I need the rear fairing for a semi-submersible boat, one off. It carries the deck's lines on to the stern and covers the rear clamp ring. It floods, and it comes off whenever the electronics are drawn out.

Stations x run aft from the bow, heights z up from the hull tube's axis. The deck ends at x 372, where it is about 96 mm wide with its top cut flat at z 64 and its lower edge near z 22. Under you lie a ring of 101 mm diameter to x 394 and the hull's end, 90 mm, to x 423. At its front, from x 372 to 377, the ring has an upright 40 wide that reaches z 58. A flat lug, 16 wide, offers a seat at z 50 with an M3 hole at x 412.5; the thread begins at z 45 and is 7 deep. A 4 mm cable passes that hole at y -11.5. Behind x 423, fittings reach up to z 33 and need a wrench from astern. Expect sun, 1.5 m/s of water and students' hands.

One fairing with a double curve and no mould means printing, and ASA stands the sun. It prints standing on its front edge.

The skin is 2 mm and takes up the deck's section with a 0.2 mm gap at the joint. It narrows to a tip at x 450, the last 6 mm of which are solid. The lower edge rises toward the stern to about z 38.5, which leaves the fittings open to a wrench. Over ring and hull the fairing keeps 0.4 mm clear, so it doesn't bind. Low on the sides, though, that clearance cuts into the skin. If the lower edge kept to the deck's line, it would be only about 0.6 mm thick near x 394 and x 427, which students' hands would chip. So the edge runs 3 mm higher from x 390 to x 430, faired in from the joint and toward the tip; that leaves over 1 mm everywhere, and the least, about 1.2 mm, is at the joint.

It comes off often, so a single M3 screw holds it. The skin is well above the lug there, so a rib 11 mm wide reaches down to the seat at z 50 and takes the clamping force. The head sits in a 6.4 mm well with 3.5 mm of plastic under it. The rib's ends slope at 45 degrees, so the print can build out gradually, and beside the screw it is 4 mm from the cable.

The model, in CadQuery:

```python
"""Tail."""

import math
import cadquery as cq

HULL_LENGTH, HULL_WIDTH = 450, 100
M3_CLEAR = 3.4
M3_HEAD_ROOM = 6.4
PRINT_GAP = 0.4
TUBE_OD = 90
TUBE_LENGTH = 235
TUBE_X = 174
TUBE_END_X = TUBE_X + TUBE_LENGTH
LIP = 8
RIM_HOLE_AT = 4.5
REAR_CAP = 6
REAR_FACE_X = TUBE_END_X + LIP
STERN_X = REAR_FACE_X + REAR_CAP
RING_OD, RING_WIDTH = 101, 22
REAR_RING_X = 383
EAR_SEAT = 50
EAR_END = 8
DECK_ROWS = [(176, 15, 57), (186, 28, 63), (200, 39, 67), (218, 47, 69), (242, 50, 69), (272, 50, 69), (306, 50, 69), (340, 50, 68),
             (370, 48, 65), (396, 44, 61), (417, 37, 57), (433, 28, 53), (444, 17, 48), (HULL_LENGTH, 6, 43)]
DECK_FULLNESS, DECK_BASE_Z, DECK_Z, DECK_WALL = 3, 10, 64, 2
DECK_EDGE = [(340, 18), (372, 21.1), (390, 28.9), (415, 36), (430, 38), (HULL_LENGTH + 5, 39)]  # the lower edge meets the deck's at the joint and rises toward the stern, above where the room for ring and hull would thin it
DECK_END_X = REAR_RING_X - RING_WIDTH / 2
TAIL_SCREW_SEAT_Z = 53.5
TAIL_RIB = 11
TAIL_RIB_RUN = 14


def polar(radius, angle):
    return radius * math.cos(math.radians(angle)), radius * math.sin(math.radians(angle))


def deck_section(x, half_width, crown, base):
    """An arch between an ellipse and a rectangle, on a flat base."""
    shoulder = [(half_width * c ** (2 / DECK_FULLNESS), base + (crown - base) * s ** (2 / DECK_FULLNESS)) for c, s in (polar(1, a) for a in (8, 24, 45, 66, 82))]
    points = [(half_width, base), *shoulder, (0, crown), *[(-y, z) for y, z in reversed(shoulder)], (-half_width, base)]
    return (
        cq.Workplane("YZ", origin=(x, 0, 0))
        .spline(points, parameters=list(range(len(points))))
        .close()
        .val()
    )


def deck_room_rows():
    rows = []
    for before, (x, half_width, crown), after in zip(DECK_ROWS, DECK_ROWS[1:], DECK_ROWS[2:]):
        wide, high = (DECK_WALL * math.hypot(1, (after[k] - before[k]) / (after[0] - before[0])) for k in (1, 2))
        rows.append((x, half_width - wide, crown - high))
    return rows


def deck_body(start_x, wall):
    """The skin of the deck aft of start_x, or with a wall the room under it."""
    rows = deck_room_rows() if wall else DECK_ROWS
    skin = cq.Solid.makeLoft([deck_section(x, half_width, crown, DECK_BASE_Z) for x, half_width, crown in rows])
    aft = cq.Workplane("XY", origin=(start_x, 0, 0)).box(
        HULL_LENGTH, 2 * HULL_WIDTH, DECK_Z - wall, centered=(False, True, False)
    )
    return cq.Workplane(obj=skin).intersect(aft)


def under_deck():
    """What lies below the tail's edge: the sheer line, and room for ring and tube."""
    below = (
        cq.Workplane("XZ")
        .spline(DECK_EDGE, tangents=[(1, 0), (8, 1)])
        .lineTo(DECK_EDGE[-1][0], 0)
        .lineTo(DECK_EDGE[0][0], 0)
        .close()
        .extrude(HULL_WIDTH, both=True)
    )
    joint = cq.Workplane("YZ", origin=(DECK_END_X, 0, 0))
    ring = joint.circle(RING_OD / 2 + PRINT_GAP).extrude(RING_WIDTH + PRINT_GAP)
    tube = (
        cq.Workplane("YZ", origin=(DECK_END_X, 0, 0))
        .circle(TUBE_OD / 2 + PRINT_GAP)
        .extrude(STERN_X + 4 - DECK_END_X)
    )
    return below.union(ring).union(tube)


screw_x = REAR_FACE_X - RIM_HOLE_AT
foot = (screw_x - EAR_END, screw_x + EAR_END)

# a rib that stands on the rear ring's upper ear
rib = (
    cq.Workplane("XZ")
    .polyline([(foot[0] - TAIL_RIB_RUN, DECK_Z), (foot[0], EAR_SEAT), (foot[1], EAR_SEAT), (foot[1] + TAIL_RIB_RUN, DECK_Z)])
    .close()
    .extrude(TAIL_RIB / 2, both=True)
)
room = deck_body(DECK_END_X, DECK_WALL).cut(rib)

head_room = cq.Workplane("XY", origin=(screw_x, 0, TAIL_SCREW_SEAT_Z)).circle(M3_HEAD_ROOM / 2).extrude(20)
screw_hole = cq.Workplane("XY", origin=(screw_x, 0, TAIL_SCREW_SEAT_Z)).circle(M3_CLEAR / 2).extrude(-10)

tail = (
    deck_body(DECK_END_X + PRINT_GAP / 2, 0)
    .cut(room)
    .cut(under_deck())
    .cut(head_room)
    .cut(screw_hole)
)

result = tail
```
